- Ties the front and rear motor of one side of a small quadcopter together, so that a sideways knock on one arm tip is shared by the other.
- It lies flat under the two arm tips, held by two M2 motor screws at each end.
- Screw centres, in mm from the middle of the aircraft (x to the side, y to the rear): front (94.8, -65.6) and (87.6, -61.2); rear (78.8, 68.6) and (74.6, 61.2).
- The screws are 9 mm long. They pass through a 4 mm arm and must still reach 2 mm into the motor's foot.
- The arms carry all the rotor lift; none is counted on here. Knocks can come from any side.
- Every gram shortens the flight.
- Used outdoors in dry weather. 4,000 a year.

The screw length settles the thickness: 9 mm less 4 mm of arm and 2 mm of thread leaves 3 mm. Since no lift passes through it, low weight counts for more than stiffness. I use phenolic laminate, which has about half the density of aluminium, and mill the outline and holes from flat sheet without any special tooling.

The two screw pairs are 129 mm apart, middle to middle. A straight strip 4.6 mm wide joins them. At each end it spreads into a crossbar of 5.2 × 13.7 mm that takes both screws, so the end can't pivot as it would on one. The 2.2 mm clearance holes keep 1.5 mm of material to the bar's long edges. The strip meets the crossbars at a slant, with 20 mm radii at the neck and 2.5 mm in the inside corner that this leaves on one side of each bar, because a sharp inside corner is where a laminate would start to split. The rear one turns by 57° and the front one by only 25°, so the rear one is worth a look after a knock.

The part in FreeCAD (millimetres):

```python
"""Side brace. A strip that forks at each end to take two motor screws."""

from math import atan2, cos, degrees, radians, sin, sqrt, tan

import FreeCAD as App
import Part
from FreeCAD import Vector

FRONT_MOTOR = Vector(89, -67, 0)
REAR_MOTOR = Vector(73, 67, 0)
STACK_Y = -25.5  # line of the bolts that hold the arms to the frame
BOLT = Vector(20, STACK_Y, 0)
M2_CLEAR = 2.2
BRACE_T = 3
BRACE_W = 4.6
BRACE_EYE = 2.6
BRACE_NECK = 13
MOTOR_PCD = 12  # 4 x M2 on a 12 mm circle
FRONT_ANGLE, REAR_ANGLE = (degrees(atan2(m.y - BOLT.y, m.x - BOLT.x)) for m in (FRONT_MOTOR, REAR_MOTOR))


def step(origin, angle, along, across=0):
    """The point so far along and across a direction."""
    a = radians(angle)
    return origin + Vector(along * cos(a) - across * sin(a), along * sin(a) + across * cos(a), 0)


def outline(corners):
    """A closed outline through corners (point, radius)."""
    arcs = []
    for i, (p, r) in enumerate(corners):
        to_last = (corners[i - 1][0] - p).normalize()
        to_next = (corners[(i + 1) % len(corners)][0] - p).normalize()
        half = to_last.getAngle(to_next) / 2
        setback = r / tan(half)
        middle = p + (to_last + to_next).normalize() * (r / sin(half) - r)
        arcs.append((p + to_last * setback, middle, p + to_next * setback))
    edges = []
    for i, arc in enumerate(arcs):
        edges.append(Part.LineSegment(arcs[i - 1][2], arc[0]).toShape())
        edges.append(Part.Arc(*arc).toShape())
    return Part.Face(Part.Wire(edges))


def motor_holes(motor, angle):
    return [step(motor, angle + 45 + 90 * k, MOTOR_PCD / 2) for k in range(4)]


FRONT_HOLES, REAR_HOLES = motor_holes(FRONT_MOTOR, FRONT_ANGLE), motor_holes(REAR_MOTOR, REAR_ANGLE)
BRACE_HOLES = [FRONT_HOLES[0], REAR_HOLES[3], REAR_HOLES[2], FRONT_HOLES[1]]

front, rear = ((a + b) * 0.5 for a, b in (FRONT_HOLES[:2], REAR_HOLES[2:]))
angle = degrees(atan2(rear.y - front.y, rear.x - front.x))


def fork(end, way, facing):
    reach = MOTOR_PCD / 2 * sqrt(0.5) + BRACE_EYE
    eyes = [(BRACE_EYE, reach, 2.5), (-BRACE_EYE, reach, 2.5), (-BRACE_EYE, -reach, 2.5), (BRACE_EYE, -reach, 2.5)]
    return [
        (step(end, way, BRACE_NECK, BRACE_W / 2), 20),
        *((step(end, facing, s, t), r) for s, t, r in eyes),
        (step(end, way, BRACE_NECK, -BRACE_W / 2), 20),
    ]


profile = outline(fork(front, angle, FRONT_ANGLE + 90) + fork(rear, angle + 180, REAR_ANGLE - 90))
brace = profile.extrude(Vector(0, 0, BRACE_T))
holes = [Part.makeCylinder(M2_CLEAR / 2, BRACE_T + 2, p - Vector(0, 0, 1)) for p in BRACE_HOLES]
brace = brace.cut(holes)

result = brace
Part.show(result)
```
